The front flippers scrape along walls and door frames, and the crew must see at a glance which end is the front. Give the flipper's flat outer plate a replaceable dark red skin.

The plate is 180 mm wide with round ends, on centres 225 apart; stay within it. From the root centre, x toward the tip, it has M4 threads at x = 0 and 225, y = ±66. Leave these free: a 64 mm circle of hub and screws at the root; six screw heads of 9.5 mm at x = 87.5, 112.5 and 137.5, y = ±68; a 14 mm head on the middle line that slides back to x = 212 for fitting the belt and forward to 236 as it is tightened; drain holes within x = 85 to 140, y = ±35; and the belt tensioner's screws and key slot within x = 150 to 195, y = ±15.

No structural load. Four a year.

The skin has to slide, wear and be cheap to replace. Acetal does this better than paint on metal, and a red sheet stays red when scratched. At four a year it is simply laser-cut from 2 mm sheet.

It follows the plate's outline, with 90 mm radii on 225 mm centres, so no edge stands out to catch. Four 4.5 mm holes take the M4 screws at the ends.

The rest is openings. A 68 mm hole clears the hub by 2 mm all round, and six 11 mm holes clear the post screws. An 18 mm wide slot from x = 203 to 245 lets the tip screw move forward to tighten the belt, and fully back to fit one: at x = 212 the screw's head reaches back to 205, and a slot that began at 208 would stop it 3 mm short. One window, 147 × 72 mm with 20 mm corners, exposes the whole service area, so the belt can be tightened with the cover on.

Between window and slot a 6 mm bridge remains, enough for a part without load.

The part in CadQuery (millimetres):

```python
"""Flipper cover."""

import cadquery as cq

FLIPPER_L = 225
PLATE_R = 90
HUB_D = 64
SPACER_Y = 68
SPACER_PITCH = 25
TIP_SLOT = 24
COVER_T, COVER_SCREWS = 2, [(x, y) for x in (0, FLIPPER_L) for y in (-66, 66)]
CLEARANCE = {3: 3.4, 4: 4.5, 5: 5.5, 6: 6.6, 8: 9}  # ISO 273

SPACER_SCREWS = [(FLIPPER_L / 2 + k * SPACER_PITCH, y) for y in (-SPACER_Y, SPACER_Y) for k in (-1, 0, 1)]


def make_flipper_cover():
    window = (
        cq.Workplane("XY")
        .moveTo(123.5, 0)
        .rect(147, 72)
        .extrude(COVER_T)
        .edges("|Z")
        .fillet(20)
    )
    return (
        cq.Workplane("XY")
        .moveTo(FLIPPER_L / 2, 0)
        .slot2D(FLIPPER_L + 2 * PLATE_R, 2 * PLATE_R)
        .pushPoints([(0, 0)])
        .circle((HUB_D + 4) / 2)
        .pushPoints(COVER_SCREWS)
        .circle(CLEARANCE[4] / 2)
        .pushPoints(SPACER_SCREWS)
        .circle(11 / 2)
        .pushPoints([(FLIPPER_L - 1, 0)])  # the tip screw's whole travel, back and forward
        .slot2D(TIP_SLOT + 18, 18)
        .extrude(COVER_T)
        .cut(window)
    )


result = make_flipper_cover()
```
